When a 35 mm ball is shot through the goal of a football table, something on the outside of the end wall has to catch it, however hard the shot, and offer it to the players' fingers through an opening that should be 45 mm wide. Taking the field's surface at the goal's centre as datum, the goal is 198 mm wide and 76 mm high, and its cut-out reaches 15 mm below the field. The wall's flat outer face runs from 114 mm above to 146 mm below, and 340 mm to each side; it is 25 mm MDF. The piece may stand out by up to 190 mm. Knocks from knees are likely; it is used indoors, and 20,000 are made a year.

One ABS moulding with a 3 mm wall does it all. A hood sloping at about 49° turns the shot downward, and its lower part returns toward the wall to stop a bouncing ball. The tray's floor falls 3.5° outward, so the ball rolls to a 21 mm lip by itself. Under the hood's edge there are 51 mm for the ball to pass.

The opening between that edge and the lip is 41 mm, short of the 45 mm asked. The ball comes out with 6 mm to spare, and a higher edge would let more hard shots escape. How well it catches them is to be tested.

The pocket stands out 98 mm. Its sides taper 7°, and the mould draws 5° downward, nearly along the floor, so that core and cavity can shut on each other across the opening without a slide. A 234 x 218 mm flange covers the cut-out and takes four screws.

The model, in CadQuery:

```python
"""Goal pocket: y = 0 lies 124 mm above the field's surface, and z counts outward from the end wall's outer face."""

from math import radians, tan
import cadquery as cq

DRAFT = 1
SIDE_H = 300
SCREW_HOLE = 4.5
POCKET_WALL, POCKET_W, POCKET_TAPER = 3, 208, 7
POCKET_FLANGE, POCKET_Y = (234, 218), -125
POCKET_SCREWS = [(x, y) for x in (-93, 93) for y in (-27, -227)]
HOOD = [(0, -41), (17, -43), (84, -120), (62, -180), (98, -195), (98, -218), (0, -212)]  # the tray's floor falls toward its lip
HOOD_RADII, TRAY_Y = (10, 20, 4, 4, 6), -204
HOOD_EDGE, POCKET_DRAW = (68, -162), 5  # the hood stops a bouncing ball; the mould draws downward with the floor


def pocket_plan(wall):
    """The wedge between the pocket's sides, outside or inside their walls."""
    base = POCKET_W / 2 - wall
    top = base - 120 * tan(radians(POCKET_TAPER))
    return (
        cq.Workplane("XZ")
        .polyline([(-base, 0), (base, 0), (top, 120), (-top, 120)])
        .close()
        .extrude(SIDE_H)
    )


def pocket_body(wall):
    """The hood and tray, standing on the end wall at z = 0; with a wall, the room inside."""
    points = [(-2 * POCKET_WALL, HOOD[0][1]), *HOOD, (-2 * POCKET_WALL, HOOD[-1][1])][::-1]
    section = cq.Sketch().polygon([*points, points[0]])
    for corner, radius in zip(HOOD[1:], HOOD_RADII):
        nearest = cq.selectors.NearestToPointSelector((*corner, 0))
        section = section.vertices(nearest).fillet(radius).reset()
    if wall:
        section = section.wires().offset(-wall, mode="i").reset()

    side = cq.Workplane("ZY", origin=(POCKET_W, 0, 0))
    body = side.placeSketch(section).extrude(2 * POCKET_W)
    if wall:
        lip, fall = HOOD[4][0] - wall, tan(radians(POCKET_DRAW + 2 * DRAFT))
        eaves = [(x, HOOD_EDGE[1] + (HOOD_EDGE[0] - x) * fall) for x in (lip, 0)]
        opening = (
            cq.Workplane("ZY", origin=(POCKET_W, 0, 0))
            .polyline([(0, TRAY_Y), (lip, TRAY_Y), *eaves])
            .close()
            .extrude(2 * POCKET_W)
        )
        body = body.union(opening)  # opens the tray
    body = body.intersect(pocket_plan(wall))
    if not wall:
        body = (
            body.faces("<X or >X")
            .edges()
            .filter(lambda edge: edge.Center().z > 0.1)
            .fillet(2.5)
        )
    return body


flange = (
    cq.Sketch()
    .push([(0, POCKET_Y)])
    .rect(*POCKET_FLANGE)
    .reset()
    .vertices()
    .fillet(14)
    .reset()
    .push(POCKET_SCREWS)
    .circle(SCREW_HOLE / 2 + 0.2, mode="s")
    .reset()
)
draw = cq.Vector(0, -POCKET_WALL * tan(radians(POCKET_DRAW)), POCKET_WALL)

result = (
    cq.Workplane(obj=cq.Solid.extrudeLinear(flange.faces().val(), draw))
    .union(pocket_body(0))
    .cut(pocket_body(POCKET_WALL))
)
```
